Each end of a quartz heater needs a holder that also insulates its live terminal. Lengths run outward from the tube's end.

- Tube: 12 mm outside, 10 mm bore, to be held firmly.
- Earthed chamber wall from 2 to 2.8 mm, with an 18 mm hole through which the finished heater slides.
- Retaining plate from 2.8 to 3.6 mm, with an 11.5 mm hole. It must keep the heater in, yet leave about 0.8 mm of end play.
- Terminal: hexagon head 5.5 across flats and 5 long, then an M3 shank of 23.5 mm. The head goes in from the tube's side and may stand 2.5 mm into the bore. Nuts and wire ring need 6.4 mm of shank and are tightened to 0.6 N m; the terminal must not turn.
- 220 V; at least 10 mm from nut to plate.
- Surroundings at 200 °C, with an 850 °C coil inside the tube.
- 12,000 a year.

Heat and mains voltage together call for a ceramic. Steatite is cheap, and 12,000 a year pay for a press tool. I keep every step on one axis and free of undercuts, so that the cap can be dry-pressed and fired.

The body is 17 mm across: it passes the 18 mm hole but not the plate's 11.5 mm one. Its shoulder lies 2 mm beyond the tube's end, 0.8 mm short of the plate, which is the end play. The neck is 11 mm across and ends at 19 mm, so the nut sits 15.4 mm from the plate's outer face and 7 mm of shank remain for the nuts.

The socket, 12.6 mm wide and 10 deep, leaves 0.3 mm all round for cement and firing tolerance, inside a 2.2 mm wall. At its floor a hexagon 5.8 across flats and 2.5 deep holds the terminal's head against the nut's torque. The shank passes a 3.3 mm bore. Both ends have 0.5 mm chamfers.

The part in CadQuery (millimetres):

```python
"""Heater cap. The socket's floor lies on z = 0 and the neck points up."""

import math

import cadquery as cq

CAP_D, CAP_L, CAP_SOCKET, CAP_SOCKET_D, NECK_D, NECK_L, CAP_BORE = 17, 12, 10, 12.6, 11, 17, 3.3
CAP_CHAMFER = 0.5
CAP_KEY = 5.8
CAP_KEY_L = 2.5
NECK_END = CAP_L - CAP_SOCKET + NECK_L

socket = cq.Workplane("XY").circle(CAP_SOCKET_D / 2).extrude(-CAP_SOCKET)
# keys the terminal's head against the torque of its nuts
key = cq.Workplane("XY").polygon(6, CAP_KEY / math.cos(math.pi / 6)).extrude(CAP_KEY_L)

cap = (
    cq.Workplane("XY")
    .workplane(offset=-CAP_SOCKET)
    .circle(CAP_D / 2)
    .extrude(CAP_L)
    .union(cq.Workplane("XY").circle(NECK_D / 2).extrude(NECK_END))
    .faces("<Z or >Z")
    .edges()
    .chamfer(CAP_CHAMFER)
    .cut(socket)
    .cut(key)
    .faces(">Z")
    .workplane(origin=(0, 0, NECK_END))
    .hole(CAP_BORE)
)

result = cap
```
